Eight leads of 1.4 mm, already soldered at their inner ends, leave a motor through a notch in its cast rear cap, and this part must keep them off the metal and help to hold them against a tug. Measured rearward from the stator's face, the notch is 6.8 mm deep and narrows from 9.2 to 8.5 mm; it runs through a wall whose inner face is 26.6 mm from the axis at the stator, closing in by 3°, and whose outer face is at 28.2 mm. An insulator rim of 25.2 mm radius lies inside, a thin cup round it leaves a gap 10.9 mm wide, and a tongue 5.6 mm wide comes down on the leads to 5.8 mm from the stator; 2,500 are needed a year.

The leads are soldered first. Their free ends could still be threaded through a closed hole, but with eight of them that is slow, and a hole that they slip through would not grip them. The window is therefore open to the rear, and the leads are laid in as two rows of four. It is 5.8 mm wide, and its floor lies at 3.4 mm. The tongue stops at 5.8 mm, so 2.8 mm of leads are squeezed into 2.4 mm and grip.

The body is 8.3 mm wide and 6.6 mm high, which leaves 0.2 mm in the notch at its narrowest. Wings 10.5 mm across lie behind the cap's wall, so a pull on the leads cannot draw the grommet out. They are about 0.85 mm thick, curved to sit between the rim and the wall.

I mould it in PA6, which insulates and is stiff enough to back the squeezed leads. The window widens inward by 0.55° a side, so the core draws out that way.

The part in FreeCAD (millimetres):

```python
"""Grommet. Fills the rear cap's notch; its wings lie between the cap's wall and the insulator's rim."""

import math

import FreeCAD as App
import Part
from FreeCAD import Vector

MOTOR_SQ = 56.4
GROMMET_W, GROMMET_L = 8.5, 6.8
PLASTIC_DRAFT = 0.55
RIM_D = 50.4
CUP_ID = 50.7
CUP_WALL = 0.7
GROMMET_WING, GROMMET_PLAY = 10.5, 0.2
GROMMET_IN, GROMMET_BACK, GROMMET_TOP = (RIM_D + GROMMET_PLAY) / 2, CUP_ID / 2 + CUP_WALL + 0.1, MOTOR_SQ / 2 - 0.1
GROMMET_H = GROMMET_L - GROMMET_PLAY
LEAD_D = 1.4
TONGUE_W, TONGUE_T, LEAD_SQUEEZE = 4 * LEAD_D, 1, 0.4  # strain relief: two rows of four leads between grommet and tongue
WINDOW_W, WINDOW_H = TONGUE_W + 0.2, 2 * LEAD_D - LEAD_SQUEEZE
WINDOW_FLOOR = GROMMET_L - TONGUE_T - WINDOW_H


def window_outline(y, grow):
    """The window's outline at y, larger by grow at its sides and floor."""
    x = WINDOW_W / 2 + grow
    floor, top = WINDOW_FLOOR - grow, WINDOW_FLOOR + GROMMET_L
    r = LEAD_D / 2 + grow
    d = r * (1 - math.sqrt(0.5))
    a, b = Vector(-x + r, y, floor), Vector(x - r, y, floor)
    c, e = Vector(x, y, floor + r), Vector(x, y, top)
    f, g = Vector(-x, y, top), Vector(-x, y, floor + r)
    return Part.Wire([
        Part.LineSegment(a, b).toShape(),
        Part.Arc(b, Vector(x - d, y, floor + d), c).toShape(),
        Part.LineSegment(c, e).toShape(),
        Part.LineSegment(e, f).toShape(),
        Part.LineSegment(f, g).toShape(),
        Part.Arc(g, Vector(-x + d, y, floor + d), a).toShape(),
    ])


def grommet_window():
    """Open to the rear, so that the soldered leads are laid in; it widens inward."""
    depth = 4
    grow = depth * math.tan(math.radians(PLASTIC_DRAFT))
    return Part.makeLoft([window_outline(GROMMET_TOP, 0), window_outline(GROMMET_TOP - depth, grow)], True, True)


grommet = Part.makeCylinder(GROMMET_BACK, GROMMET_H)
grommet = grommet.common(Part.makeBox(GROMMET_WING, MOTOR_SQ, GROMMET_H, Vector(-GROMMET_WING / 2, 0, 0)))
body_w = GROMMET_W - GROMMET_PLAY
grommet = grommet.fuse(Part.makeBox(body_w, GROMMET_TOP, GROMMET_H, Vector(-body_w / 2, 0, 0)))
grommet = grommet.cut(Part.makeCylinder(GROMMET_IN, GROMMET_H)).removeSplitter()
grommet = grommet.cut(grommet_window()).removeSplitter()

result = grommet
Part.show(result)
```
